A gripper of about 1 kg with a 2 kg load has to be fixed to a robot wrist whose screws can be reached only from the gripper's side, and this plate, made 600 times a year, joins the two against a tipping moment of 4.3 N m. With z = 0 on the wrist face, the wrist has four M6 threads on a 50 circle at 45°, a 31.5 recess and a 6 mm pin hole at 25 on +y. The gripper's foot is 75 across with a 60 bore, undercut at 45° about x = 2.5; two M4 cone-point screws enter it 16° either side of -x, seen from that centre, at z = 7.5, a 3 mm dowel at x = -34 stands 2.5 out of its underside, and a cover closes the bore at z = 10.7.

The plate is screwed to the wrist first, and the gripper then slides onto it. Its dovetail is 59.6 across, so it drops into the 60 bore off centre. After 2.5 of sliding it lies up to 2.3 under the wall at +x, and the cone screws wedge it from the other side. Tipped sideways about the foot's edge, 4.3 N m over 37 mm asks for some 120 N.

The flange is 4.5 thick, enough for M6 countersinks 3.5 deep. The dovetail is 5.7 high and stops 0.5 under the cover. It is cut away at ±y to bare the M6 heads and keeps its full flank at ±x, where it holds.

A slot 3.05 wide lets the dowel slide and then clocks the gripper. The 6061 blank is turned on the wrist side, with its 31.485 spigot. Dovetail, holes and slot are milled in one clamping.

The model, in FreeCAD:

```python
"""Base plate. Origin in the middle of the wrist face: the tool side of ISO 9409-1-50-4-M6, with its spigot and pin.
The plate goes on the robot first, by four ISO 10642 M6x12; the closed gripper is then clamped on from the side."""

import math
import FreeCAD as App
import Part
from FreeCAD import Vector

CLEAR = {2: 2.4, 2.5: 2.9, 3: 3.4, 6: 6.6}
SUNK_D = {2.5: 5.6, 3: 6.72, 6: 13.6}
EDGE = 0.3  # broken edges and small lead-ins
LEAD_IN = 0.5
FOOT_D = 75
PLATE_T = 4.5
DOWEL_D = 3
DOWEL_SLIP = 0.05
DOWEL_GRIP = 0.02
DOVETAIL_D = 59.6
DOVETAIL_X = 2.5
DOVETAIL_H = 5
DOVETAIL_LAND = 0.7
FOOT_DOWEL_X = -34
FOOT_SLOT_DEPTH = 3
WRIST_PCD, WRIST_PIN_D, WRIST_PILOT_D = 50, 6, 31.5  # ISO 9409-1-50-4-M6
WRIST_PILOT_H = 2
WRIST_PILOT_FIT = 0.015
WRIST_ROOM_D, PLATE_BORE = 14, 16  # room for the M6 heads, and a lightening hole


def polar(r, *angles):
    return [(r * math.cos(math.radians(a)), r * math.sin(math.radians(a))) for a in angles]


FOOT_SLOT_X = (FOOT_DOWEL_X - LEAD_IN, FOOT_DOWEL_X + DOVETAIL_X + LEAD_IN)  # centres of the ends of the dowel's slot
WRIST_SCREWS = polar(WRIST_PCD / 2, *range(45, 360, 90))
WRIST_PINS = polar(WRIST_PCD / 2, 90)


def turned(*points):
    """A solid of revolution about z through (radius, z) points."""
    # the seam lies on +y, where the wrist room cuts it off the dovetail
    corners = [Vector(0, r, z) for r, z in points]
    profile = Part.Face(Part.makePolygon(corners + corners[:1]))
    return profile.revolve(Vector(0, 0, 0), Vector(0, 0, 1), 360)


DOVETAIL_ROOT_R = DOVETAIL_D / 2 - DOVETAIL_H
DOVETAIL_TOP = DOVETAIL_H + DOVETAIL_LAND


def wrist_room(side):
    """Corners (x, y, radius) of the cut that bares two of the wrist screws, from one open end to the other."""
    r, far = WRIST_ROOM_D / 2, FOOT_D / 2
    y = WRIST_SCREWS[0][1] - r
    x = y + r * math.sqrt(2)
    return [(side * u, side * v, radius) for u, v, radius in ((-far, far - x + y, 0), (-x, y, r), (x, y, r), (far, far - x + y, 0))]


pilot, rim = WRIST_PILOT_D - WRIST_PILOT_FIT, DOVETAIL_D / 2

dovetail = turned((0, 0), (DOVETAIL_ROOT_R, 0), (rim, DOVETAIL_H), (rim, DOVETAIL_TOP - EDGE), (rim - EDGE, DOVETAIL_TOP), (0, DOVETAIL_TOP))
dovetail = dovetail.translated(Vector(DOVETAIL_X, 0, PLATE_T))
for side in (1, -1):
    corners = wrist_room(side)
    points = [Vector(x, y, PLATE_T) for x, y, radius in corners] + [Vector(0, side * FOOT_D, PLATE_T)]
    room = Part.Face(Part.makePolygon(points + points[:1])).extrude(Vector(0, 0, DOVETAIL_TOP))
    middles = [Vector(x, y, PLATE_T + DOVETAIL_TOP / 2) for x, y, radius in corners if radius]
    uprights = [e for e in room.Edges if any(e.CenterOfMass.distanceToPoint(m) < 0.01 for m in middles)]
    dovetail = dovetail.cut(room.makeFillet(WRIST_ROOM_D / 2, uprights))

foot = turned(
    (0, -WRIST_PILOT_H),
    (pilot / 2 - EDGE, -WRIST_PILOT_H),
    (pilot / 2, EDGE - WRIST_PILOT_H),
    (pilot / 2, 0),
    (FOOT_D / 2 - EDGE, 0),
    (FOOT_D / 2, EDGE),
    (FOOT_D / 2, PLATE_T - EDGE),
    (FOOT_D / 2 - EDGE, PLATE_T),
    (0, PLATE_T),
)
plate = foot.fuse(dovetail).removeSplitter()
plate = plate.cut(Part.makeCylinder(PLATE_BORE / 2, WRIST_PILOT_H + PLATE_T + DOVETAIL_TOP + 2, Vector(0, 0, -WRIST_PILOT_H - 1)))

screw = turned((0, 0), (SUNK_D[6] / 2, 0), (CLEAR[6] / 2, (CLEAR[6] - SUNK_D[6]) / 2), (CLEAR[6] / 2, -PLATE_T), (0, -PLATE_T))
for x, y in WRIST_SCREWS:
    plate = plate.cut(screw.translated(Vector(x, y, PLATE_T)))
for x, y in WRIST_PINS:
    plate = plate.cut(Part.makeCylinder((WRIST_PIN_D - DOWEL_GRIP) / 2, PLATE_T + 2, Vector(x, y, -1)))

x1, x2 = FOOT_SLOT_X
r = (DOWEL_D + DOWEL_SLIP) / 2
slot = Part.Wire([
    Part.LineSegment(Vector(x1, -r, PLATE_T), Vector(x2, -r, PLATE_T)).toShape(),
    Part.Arc(Vector(x2, -r, PLATE_T), Vector(x2 + r, 0, PLATE_T), Vector(x2, r, PLATE_T)).toShape(),
    Part.LineSegment(Vector(x2, r, PLATE_T), Vector(x1, r, PLATE_T)).toShape(),
    Part.Arc(Vector(x1, r, PLATE_T), Vector(x1 - r, 0, PLATE_T), Vector(x1, -r, PLATE_T)).toShape(),
])
plate = plate.cut(Part.Face(slot).extrude(Vector(0, 0, -FOOT_SLOT_DEPTH)))

result = plate.removeSplitter()
Part.show(result)
```
